Insulating block that steadies eight fork terminals behind a board and guides the cap that presses wires into them. Datum: jack's face centre, y rearward, z up, mm.

- Body: opening 14.25 x 12.85, corners 2.4, at its rear end, y 19.3; it narrows forward by 0.5° a side. Side-wall windows, y 14.0 to 15.6 and 5.2 high, are to hold the block, pushed in from the rear.
- Board: rear face y 13.8. Contact tails stand 0.6 out of it, x within ±3.8, z 4.1 to 5.4.
- Forks: 0.4 thick in x, 2.2 wide, up to y 20.5; at x ±4.5 for z 3.45 and -1.15, x ±3.3 for z 1.15 and -3.45.
- Cap: 11.6 x 10.2, front faces over the forks stop at y 17.7; between them, guides 4.5 wide at top and bottom run on to y 16.2, as does a key 2.4 wide on top, which reaches z 6.3. Its flange, 9.2 x 13.8, starts at y 21 and has a notch 2.8 wide at the bottom, up to z -5.1. A cap put in upside down must be stopped early.
- Covers close at y 23.

V-0 plastic; 1,000,000 a year.

Thin walls and live metal point to V-0 nylon, injection moulded. The block is 14 x 12.6 mm with walls of 1.1.

A floor 1.2 thick starts at y 14.7, which leaves 0.9 over the board for the tails. Pockets 0.55 x 2.4 through floor and plinths keep the forks upright. The plinths end at y 17.7 and stop the cap.

Slits free an arm on each side, rooted at y 21.2, with a barb 0.5 high for the window. The barb passes the opening by bending about 0.41 mm. Over 5.8 mm of arm, 1.0 thick, that is 1.5 x 1.0 x 0.41 / 33.6 = 1.8% strain with a rigid root, and less as the root gives. Nylon stands that once.

The gap behind the arm, 0.6, limits the barb's height. At the floor's edge, 0.7 beyond the barb's rear corner, the arm moves 0.41 x (1 + 1.5 x 0.7 / 5.8) = 0.48, which leaves 0.12. With a barb of 0.65 it would bend 0.56 at the barb and 0.66 at the floor, and so strike the floor before the barb is through. The barb of 0.5 still catches by 0.41.

The top wall has a 2.8 slot for the cap's key. At the bottom a post 2.4 wide stands in the flange's recess, where an inverted cap's key runs into it at once.

The part in CadQuery (millimetres):

```python
"""IDC block."""

import math
import cadquery as cq

DRAFT = 0.5
SHUT = 3  # lean of the edges along which a mould's halves shut on each other
SLOPE, LEAN = math.tan(math.radians(DRAFT)), math.tan(math.radians(SHUT))
WALL = 1.0
CORNER_R = 0.4
PLAY = 0.1
WINDOW_Y = 14
WINDOW_L = 1.6
BOARD_T = 1.0
BOARD_Y = 12.8
IDC_X, IDC_PITCH, IDC_STAGGER = 3.9, 2.3, 1.2  # neighbours stand in different planes, each in its own pocket
POCKET_W, POCKET_H, POCKET_LEAD = 0.55, 2.4, 0.2
BLOCK_W, BLOCK_H, BLOCK_R, BLOCK_T, BLOCK_END = 14, 12.6, 2.3, 1.1, 22.8
FLOOR_Y, FLOOR_T, TAILS_W, PLINTH_X, PLINTH_Y = 14.7, 1.2, 8.6, 5.35, 17.7
SNAP_W, SNAP_ROOT, SLIT_W, BARB_H, BARB_LAND = 4.8, 21.2, 1, 0.5, 0.4  # the barb is low enough to pass before its arm strikes the floor
BRACKET_W, BRACKET_L = 2.9, 3.3  # the cap's brackets, which press the wires into the forks and leave room for wire ends 0.5 proud
KEY_W = 2.4
FLANGE_W, FLANGE_H = 9.2, 13.8  # the cap's flange
BLOCK_Y = BOARD_Y + BOARD_T
BARB_Y = WINDOW_Y + WINDOW_L - 2 * PLAY
PLATE_Y = PLINTH_Y + BRACKET_L
IDC_ROWS = [(1.5 - row) * IDC_PITCH for row in range(4)]
IDCS = [(side * (IDC_X + (-1) ** row * IDC_STAGGER / 2), z) for side in (-1, 1) for row, z in enumerate(IDC_ROWS)]


def across(y):
    """A section plane that faces the front."""
    return cq.Workplane("XZ", origin=(0, y, 0))


def rearward(y):
    """A section plane that faces the rear, x mirrored and z up."""
    return cq.Workplane(cq.Plane((0, y, 0), (-1, 0, 0), (0, 1, 0)))


def rounded(width, height, radius):
    """A rectangle with rounded corners."""
    return cq.Sketch().rect(width, height).vertices().fillet(radius)


def ribbon(rows):
    """The outline of a strip through rows of (middle, width, y)."""
    return [(x - w / 2, y) for x, w, y in rows] + [(x + w / 2, y) for x, w, y in reversed(rows)]


def fork_pockets(front, end):
    """A pocket for each fork, with a funnel at its front."""
    pockets = cq.Workplane()
    for x, z in IDCS:
        points = ribbon([(x, POCKET_W + 2 * POCKET_LEAD, front), (x, POCKET_W, front + 2 * POCKET_LEAD), (x, POCKET_W, end)])
        pockets.add(cq.Workplane("XY", origin=(0, 0, z)).polyline(points).close().extrude(POCKET_H / 2, both=True))
    return pockets.combine()


def block_slits():
    """The slits that free the block's two snap arms, which taper from root to barb."""
    mouth = SLIT_W + 2 * (SNAP_ROOT - BLOCK_Y) * LEAN
    return (
        rearward(BLOCK_Y)
        .rarray(BLOCK_W - BLOCK_T, SNAP_W + mouth, 2, 2)
        .rect(2 * BLOCK_T, mouth)
        .extrude(SNAP_ROOT - BLOCK_Y, taper=SHUT)
        .edges(">Y")
        .filter(lambda e: abs(e.tangentAt(0).x) > 0.9)
        .fillet(CORNER_R)
    )


floor_top, inner_x, inner_z = FLOOR_Y + FLOOR_T, BLOCK_W / 2 - BLOCK_T, BLOCK_H / 2 - BLOCK_T
lean = 2 * (BLOCK_END - floor_top) * SLOPE

rim = rounded(BLOCK_W, BLOCK_H, BLOCK_R)
block = rearward(BARB_Y).placeSketch(rim).extrude(BLOCK_END - BARB_Y, taper=DRAFT)
block = block.union(across(BARB_Y).placeSketch(rim).extrude(BARB_Y - BLOCK_Y))

# guide for the cap, with a slot for its key
guide = (
    across(BLOCK_END)
    .placeSketch(rounded(2 * inner_x + lean, 2 * inner_z + lean, BLOCK_R - BLOCK_T + lean / 2))
    .extrude(BLOCK_END - floor_top, taper=DRAFT)
    .faces("<Y")
    .edges()
    .fillet(CORNER_R)
)
key_slot = (
    across(BLOCK_END)
    .center(0, BLOCK_H / 2)
    .rect(KEY_W + 4 * PLAY, BLOCK_H)
    .extrude(BLOCK_END - floor_top, taper=DRAFT)
)
block = block.cut(guide).cut(key_slot)

# room for the cap's flange, round a post that stops a reversed cap's key at once
flange_depth = BLOCK_END - PLATE_Y + PLAY
post = across(BLOCK_END).center(0, -FLANGE_H / 2).rect(KEY_W, FLANGE_H).extrude(flange_depth)
block = block.cut(across(BLOCK_END).rect(FLANGE_W + 3 * PLAY, FLANGE_H).extrude(flange_depth).cut(post))

# room for the soldered tails
tails = rearward(BLOCK_Y).placeSketch(rounded(2 * inner_x, 2 * inner_z, BLOCK_R - BLOCK_T)).extrude(FLOOR_Y - BLOCK_Y)
tails_exit = rearward(BLOCK_Y).center(0, BLOCK_H / 2).rect(TAILS_W, BLOCK_H).extrude(FLOOR_Y - BLOCK_Y)
block = block.cut(tails).cut(tails_exit)

# plinths that steady the IDCs and stop the cap
aisle = rearward(floor_top).rect(2 * IDC_X - BRACKET_W, BLOCK_H).extrude(PLINTH_Y - floor_top)
plinths = rearward(floor_top).rect(2 * PLINTH_X, BLOCK_H - 2 * WALL).extrude(PLINTH_Y - floor_top).cut(aisle)
block = block.union(plinths)

# the arms bend into these gaps
gap_end = inner_x + PLAY / 2
gaps = (
    rearward(FLOOR_Y)
    .pushPoints([(side * (PLINTH_X + gap_end) / 2, 0) for side in (-1, 1)])
    .rect(gap_end - PLINTH_X, SNAP_W + 2.4 * SLIT_W)
    .extrude(PLINTH_Y - FLOOR_Y)
)
block = block.cut(gaps).cut(block_slits()).cut(fork_pockets(FLOOR_Y, PLINTH_Y))

for side in (-1, 1):
    root, tip = side * BLOCK_W / 2, side * (BLOCK_W / 2 + BARB_H)
    barb = (
        cq.Workplane("XY")
        .polyline([(root, WINDOW_Y), (tip, BARB_Y - BARB_LAND), (tip, BARB_Y), (root, BARB_Y)])
        .close()
        .extrude(SNAP_W / 2, both=True)
    )
    block = block.union(barb)

result = block
```
